The gantry of a router runs on two profile rails, one above each side beam of a welded bed. This part gives a rail its straight, level seat. The datum is the rail's centreline and the beam's top.

- The beam is a tube 120 mm wide and 3,350 mm long with 5 mm walls. Its outer edge is 25 mm from the centreline.
- The rail is 20 mm wide and 3,280 mm long, with its foot 10 mm above the beam. Its flanks are straight for the first 5 mm.
- The rail has 55 M5 screws, 60 mm apart and 20 mm from its ends, which reach 7 mm below its foot.
- The running blocks are 44 mm wide and pass 4.6 mm above the foot.
- Load: 1.5 kN down and 300 N sideways, through two blocks 280 mm apart.
- The rail must be located sideways along its whole length.
- 300 a year.

A 5 mm tube wall is too thin to be milled flat and still hold M5 threads, so the rail gets a solid bar of its own. It is S235 flat bar, 40 mm wide and 3,300 mm long, sawn and welded to the beam. Seat, edge and threads are cut only after the bed has been stress-relieved; cut earlier, they would warp with the weld.

The finished seat is 10 mm thick, which gives the screws their full 7 mm of thread. The 55 holes lie on the rail's centreline.

Along one side the bar rises to a shoulder, 10 mm from the centreline, and the rail is pushed against it. The shoulder is 3 mm high. That keeps it on the straight 5 mm of the rail's flank and leaves 1.6 mm under the passing blocks. The bar's outer edge ends 5 mm short of the beam's side, just over the tube's rounded corner, where the weld fills the gap.

CAD program (build123d, mm):

```python
"""Y rail pad."""

from build123d import *

RIGHT = (1, 0, 0)
FRONT = (0, 1, 0)
UP = (0, 0, 1)
CUT = Mode.SUBTRACT


def pair(reach, about=0):
    return (about - reach, about + reach)


def row(first, step, count):
    return tuple(first + step * k for k in range(count))


def grid(xs, ys, zs):
    """Every point of these coordinates; each is one number or several."""
    xs, ys, zs = (v if isinstance(v, (tuple, list)) else (v,) for v in (xs, ys, zs))
    return [(x, y, z) for x in xs for y in ys for z in zs]


RAIL_WIDTH = 20
RAIL_PITCH = 60
PAD, SHOULDER = 10, 3  # thickness under the rail, and height of the shoulder above that seat
Y_RAIL_LENGTH = 3280
Y_PAD_WIDTH = 40


def frame(at, z=UP, x=None):
    """A place whose z axis points along z."""
    x = x or (RIGHT if abs(Vector(z).X) < 0.99 else FRONT)
    return Location(Plane(origin=at, x_dir=x, z_dir=z))


def rods(points, way, d, length, mode=Mode.ADD):
    with Locations(*[frame(p, way) for p in points]):
        Cylinder(d / 2, length, align=(Align.CENTER, Align.CENTER, Align.MIN), mode=mode)


def holes(points, way, d, depth, sink=None):
    """Holes that enter at the points; sink is a counterbore's diameter and depth."""
    rods(points, way, d, depth, CUT)
    if sink:
        rods(points, way, *sink, CUT)


def outline(points):
    """A face through (u, v) or (u, v, corner radius)."""
    with BuildSketch(mode=Mode.PRIVATE) as sketch:
        Polygon(*[p[:2] for p in points], align=None)
        for u, v, radius in (p for p in points if len(p) == 3):
            fillet(sketch.vertices().sort_by_distance((u, v, 0))[0], radius)
    return sketch.sketch


def prism(axis, ends, shape, mode=Mode.ADD):
    """Extrudes an outline along an axis; its coordinates are (y, z), (x, z) or (x, y)."""
    plane = {"x": Plane.YZ.offset(min(ends)), "y": Plane.XZ.offset(-max(ends)), "z": Plane.XY.offset(min(ends))}[axis]
    extrude(plane * (outline(shape) if isinstance(shape, list) else shape), abs(ends[1] - ends[0]), dir=plane.z_dir, mode=mode)


def spaced(length, pitch):
    """Evenly spaced holes about the middle of a rail."""
    count = int((length - 20) // pitch) + 1
    return row(-(count - 1) * pitch / 2, pitch, count)


def pad(edges, datum, length, tapped, d):
    """A flat bar along y with its holes on x = 0; beyond the datum it rises to a shoulder."""
    low, high = edges if datum > 0 else edges[::-1]
    with BuildPart() as part:
        prism("y", pair(length / 2), [(low, 0), (high, 0), (high, PAD + SHOULDER), (datum, PAD + SHOULDER), (datum, PAD), (low, PAD)])
        holes(grid(0, tapped, 0), UP, d, PAD)
    return part.part


RAIL_DATUM = -RAIL_WIDTH / 2
width = Y_PAD_WIDTH
length = Y_RAIL_LENGTH

result = pad(pair(width / 2), RAIL_DATUM, length + 20, spaced(length, RAIL_PITCH), 5)
```
